- Side wall of a small combat robot's body, 68 high, with 256 between the end plates. One part serves both sides, turned half round.
- Datum: middle of the outer face, seen from outside, in mm.
- Axle blocks at x ±99.5: spigot 14; M3 screws at x ±111.5, y ±5.
- Motor: M3 at x -64.5 ±15, y ±21, sliding ±1 lengthwise.
- Belt idler: M3 at (72, -14.4), sliding ±4 vertically.
- Spike, 4 thick, at the centre; its bracket has M3 screws at (0, ±26).
- End plates: M4, 15 inboard, y ±16.5. On one side of the robot, the left plate's top edge is only 22.5 up.
- A beam 14 high lies behind each plate at y 0, ending 3 from the wall.
- Bottom cover: M3 at x 0 and ±105, 7 inboard. Top cover: tape 10 wide.
- Load: 150 N at the centre, inward or outward.
- Two a year, no special tooling.

Two a year with no tooling points to a laser-cut, folded blank: 1 mm DC01, zinc plated. Flanges 12 mm deep along both long edges carry the covers and stiffen the wall. Between its ends, 150 N gives 150 x 256 / 4 = 9.6 N m. That is about 140 MPa at the middle, where the spike, bracket and cover holes take their share. This is close to the yield of soft DC01, so it needs a test.

Each end has two folded tabs, 22 mm long, with holes for M4 clinch nuts. They leave a gap of 17 mm for the 14 mm beam. The upper left tab stops at 23.5 mm because the plate there is cut down.

The motor and idler holes are slots, so both belts can be tensioned from outside. Two windows of 58 x 18 mm save 16 g and leave a post 20 mm wide behind the spike. There are also six 10 mm ports and one 3 mm hole.

The part in CadQuery (millimetres):

```python
"""Side rail."""

import math
import cadquery as cq

WHEELBASE = 199
BOX_L, BOX_W, BOX_H = 258, 124, 68
SHEET = 1
FLANGE = 12
WALL_X = BOX_L / 2 - SHEET
M3_CLEAR = 3.4
CLINCH_HOLE = {3: 4.2, 4: 5.4}
POST_W, WINDOW_H, WINDOW_END, WINDOW_R = 20, 18, 68, 4
PORT_D, PORTS = 10, ((33, 20), (55, 20), (28, -20), (47, -20), (-39, 20), (-39, -20))
TAB_L, TAB_Y, TAB_Z, TAB_IN, TAB_OUT, NOTCH_Z = 22, 47, 16.5, 8.5, 30, 22.5
TAB_SPANS = {-1: ((-TAB_OUT, -TAB_IN), (TAB_IN, NOTCH_Z + 1)), 1: ((-TAB_OUT, -TAB_IN), (TAB_IN, TAB_OUT))}  # at each end of a rail
PIN_HOLE_D, PIN_HOLE_AT = 3, (-11, 28)
SEAM_INSET, SEAM_PITCH = 7, 105  # screws of the bottom sheet
SPIKE_D = 4
SPIKE_PLAY = 0.2
SHORT_SCREW = 26
BLOCK_SCREWS = ((12, -5), (12, 5))
SPIGOT_D, PILOT_PLAY = 14, 0.2  # centres a block in its rail
BELT_PITCH = 5
TEETH = 16
SHORT_BELT = 150
MOTOR_X = (WHEELBASE - SHORT_BELT + TEETH * BELT_PITCH) / 2
IDLER_X = 72
IDLER_Z = -14.4
IDLER_TRAVEL = 8
MOUNT_X = 15
MOUNT_Z = 21
MOUNT_TRAVEL = 2
SEAM_XS = (-SEAM_PITCH, 0, SEAM_PITCH)


def four(x, y):
    return [(sx * x, sy * y) for sx in (-1, 1) for sy in (-1, 1)]


def fold_section(plane, at, leg, gauge):
    """A square bend and its leg: the wall lies under y = 0, the leg's outer face at x = at."""
    way, r = math.copysign(1, at), 2 * gauge
    x, s = at - way * r, math.sqrt(0.5)
    return (
        plane.moveTo(x, 0)
        .threePointArc((x + way * r * s, -r + r * s), (at, -r))
        .lineTo(at, -leg)
        .lineTo(at - way * gauge, -leg)
        .lineTo(at - way * gauge, -r)
        .threePointArc((x + way * gauge * s, -r + gauge * s), (x, -gauge))
        .close()
    )


def rail_cutouts():
    """All that is cut out of a rail's web."""
    window_x = (POST_W / 2 + WINDOW_END) / 2
    windows = (
        cq.Workplane("XY")
        .pushPoints([(-window_x, 0), (window_x, 0)])
        .rect(WINDOW_END - POST_W / 2, WINDOW_H)
        .extrude(-SHEET)
        .edges("|Z")
        .fillet(WINDOW_R)
    )
    holes = (
        cq.Workplane("XY")
        .pushPoints(PORTS)
        .circle(PORT_D / 2)
        .pushPoints([PIN_HOLE_AT])
        .circle(PIN_HOLE_D / 2)
        .pushPoints([(0, -SHORT_SCREW), (0, SHORT_SCREW)])
        .circle(M3_CLEAR / 2)
        .pushPoints([(0, 0)])
        .circle((SPIKE_D + SPIKE_PLAY) / 2)
        .extrude(-SHEET)
    )
    # Seats of axle blocks, motor and idler
    seats = (
        cq.Workplane("XY")
        .pushPoints([(-WHEELBASE / 2, 0), (WHEELBASE / 2, 0)])
        .circle((SPIGOT_D + PILOT_PLAY) / 2)
        .pushPoints([(way * (WHEELBASE / 2 + x), way * y) for way in (-1, 1) for x, y in BLOCK_SCREWS])
        .circle(M3_CLEAR / 2)
        .pushPoints([(x - MOTOR_X, z) for x, z in four(MOUNT_X, MOUNT_Z)])
        .slot2D(MOUNT_TRAVEL + M3_CLEAR, M3_CLEAR)
        .pushPoints([(IDLER_X, IDLER_Z)])
        .slot2D(IDLER_TRAVEL + M3_CLEAR, M3_CLEAR, 90)
        .extrude(-SHEET)
    )
    return windows.union(holes).union(seats)


web_l, web_h = 2 * WALL_X - 4 * SHEET, BOX_H - 4 * SHEET
rail = cq.Workplane("XY").rect(web_l, web_h).extrude(-SHEET).cut(rail_cutouts())
for way in (-1, 1):
    flange = fold_section(cq.Workplane("YZ"), way * BOX_H / 2, FLANGE, SHEET)
    rail = rail.union(flange.extrude(web_l / 2, both=True))
    for low, high in TAB_SPANS[way]:
        tab = fold_section(cq.Workplane("XZ", origin=(0, low, 0)), way * WALL_X, TAB_L, SHEET)
        rail = rail.union(tab.extrude(low - high))

tab_holes = (
    cq.Workplane("YZ")
    .pushPoints([(-TAB_Z, TAB_Y - BOX_W / 2), (TAB_Z, TAB_Y - BOX_W / 2)])
    .circle(CLINCH_HOLE[4] / 2)
    .extrude(WALL_X, both=True)
)
seam_holes = (
    cq.Workplane("XZ", origin=(0, -BOX_H / 2, 0))
    .pushPoints([(x, -SEAM_INSET) for x in SEAM_XS])
    .circle(CLINCH_HOLE[3] / 2)
    .extrude(-SHEET)
)

result = rail.cut(tab_holes).cut(seam_holes)
```
